Belts carry the drive from a robot's middle wheels to its end wheels. I want one toothed pulley for all of them: eight a year.

Datum: the wheel's hub face.
- Belt: round-tooth, 5 mm pitch, 160 teeth, 15 wide. Axles are 295 apart and both ends turn at the same speed.
- Wheel: a boss 34 in diameter stands 4.5 out of the hub face, with a 24 bore. Six 3.7 pilot holes on a 47.6 circle take 4.8 tapping screws.
- End wheels: the pulley holds a ball bearing, 28.575 outside and 9.525 wide, whose outer face is 19 from the datum.
- Middle wheels: a drive hub with a 23.6 barrel passes through. Its flange, 57 in diameter and 2.5 thick, sits under the screw heads.
- The frame rail is 26.1 from the datum.

Worst load: one end wheel gripping with 334 N at 76.2 radius, which is 25.4 N m. Dry, with carpet dust.

The belt settles the teeth: 160 × 5 mm less two spans of 295 leaves 210 mm, so 42 teeth. Eight pulleys do not pay for a mould, and cutting round-tooth grooves needs a special cutter. Sintered PA12 gives teeth, flanges and pockets in one go.

The body is 19 mm wide, with flanges of 73 mm diameter leaving 16 mm for the belt. A 34.4 mm pocket centres it on the wheel's boss. The outer face has a 58 mm recess, 2 mm deep, for the hub's flange and the screw heads. The bearing seat is bored after printing, 0.08 mm under the bearing, and ends at a shoulder. The 24 mm bore lets the hub's barrel through, so one pulley does both jobs.

At 25.4 N m the belt pulls 760 N over about 21 teeth, or 36 N each. The six screws carry 178 N each, about 2 MPa on the nylon.

CAD program (build123d, mm):

```python
"""Pulley. z = 0 is its outer face, and z points toward the wheel, whose hub face is at z = 19."""

import math
from build123d import *

IN = 25.4
ON_FACE = (Align.CENTER, Align.CENTER, Align.MIN)
HOLE_10 = 5.2
PLASTIC_PRESS = 0.08
LEAD_IN = 0.4
WHEEL_BOSS_D = 34
WHEEL_BOSS_H = 4.5
WHEEL_BORE = 24
WHEEL_BOLT_R = 15 / 16 * IN
WHEEL_BOLTS = 6
BELT_PITCH = 5
BELT_LAND = 0.57
BELT_TOOTH = [(0.6, 1.95), (1.3, 1.3), (1.7, 0)]  # half a tooth: along the belt, depth
PULLEY_TEETH, PULLEY_W, PULLEY_FLANGE_D, PULLEY_FLANGE_T = 42, 19, 73, 1.5
PULLEY_RECESS_D, PULLEY_RECESS, PULLEY_PLAY = 58, 2, 0.2
PULLEY_R = PULLEY_TEETH * BELT_PITCH / (2 * math.pi)
WHEEL_BEARING = (3 / 8 * IN, 9 / 8 * IN, 3 / 8 * IN, 15, 0)  # 1614ZZ


def outline(points):
    """A closed outline through (x, y) or (x, y, corner radius)."""
    area = sum(a[0] * b[1] - a[1] * b[0] for a, b in zip(points, [*points[1:], points[0]]))
    points = points if area > 0 else points[::-1]
    with BuildSketch() as sketch:
        Polygon(*[p[:2] for p in points], align=None)
        for x, y, radius in [p for p in points if len(p) > 2 and p[2]]:
            fillet(sketch.vertices().sort_by_distance((x, y, 0))[0], radius)
    return sketch.sketch


def polar(radius, angle):
    return radius * math.cos(angle), radius * math.sin(angle)


def rims(builder, d, z):
    """The round edges of that diameter at that height."""
    return [edge for edge in builder.edges().filter_by(GeomType.CIRCLE) if abs(2 * edge.radius - d) < 0.001 and abs(edge.arc_center.Z - z) < 0.001]


def belt_tooth(play=0):
    """(along the pitch line, inward from it) round one tooth."""
    half = [(along + play, BELT_LAND + depth + play * bool(depth)) for along, depth in BELT_TOOTH]
    return [(-along, depth) for along, depth in half[::-1]] + half


rim = [polar(PULLEY_R - depth, ((k + 0.5) * BELT_PITCH + along) / PULLEY_R) for k in range(PULLEY_TEETH) for along, depth in belt_tooth(PULLEY_PLAY)]
with BuildPart() as pulley:
    extrude(outline(rim), amount=PULLEY_W)
    with Locations((0, 0, 0), (0, 0, PULLEY_W - PULLEY_FLANGE_T)):
        Cylinder(PULLEY_FLANGE_D / 2, PULLEY_FLANGE_T, align=ON_FACE)
    Cylinder(PULLEY_RECESS_D / 2, PULLEY_RECESS, align=ON_FACE, mode=Mode.SUBTRACT)
    Cylinder((WHEEL_BEARING[1] - PLASTIC_PRESS) / 2, WHEEL_BEARING[2], align=ON_FACE, mode=Mode.SUBTRACT)
    chamfer(rims(pulley, WHEEL_BEARING[1] - PLASTIC_PRESS, PULLEY_RECESS), LEAD_IN)
    with Locations((0, 0, PULLEY_W)):  # pilots on the wheel's boss
        CounterBoreHole(WHEEL_BORE / 2, WHEEL_BOSS_D / 2 + PULLEY_PLAY, WHEEL_BOSS_H + PULLEY_PLAY)
    with PolarLocations(WHEEL_BOLT_R, WHEEL_BOLTS):
        Hole(HOLE_10 / 2)

result = pulley.part
```
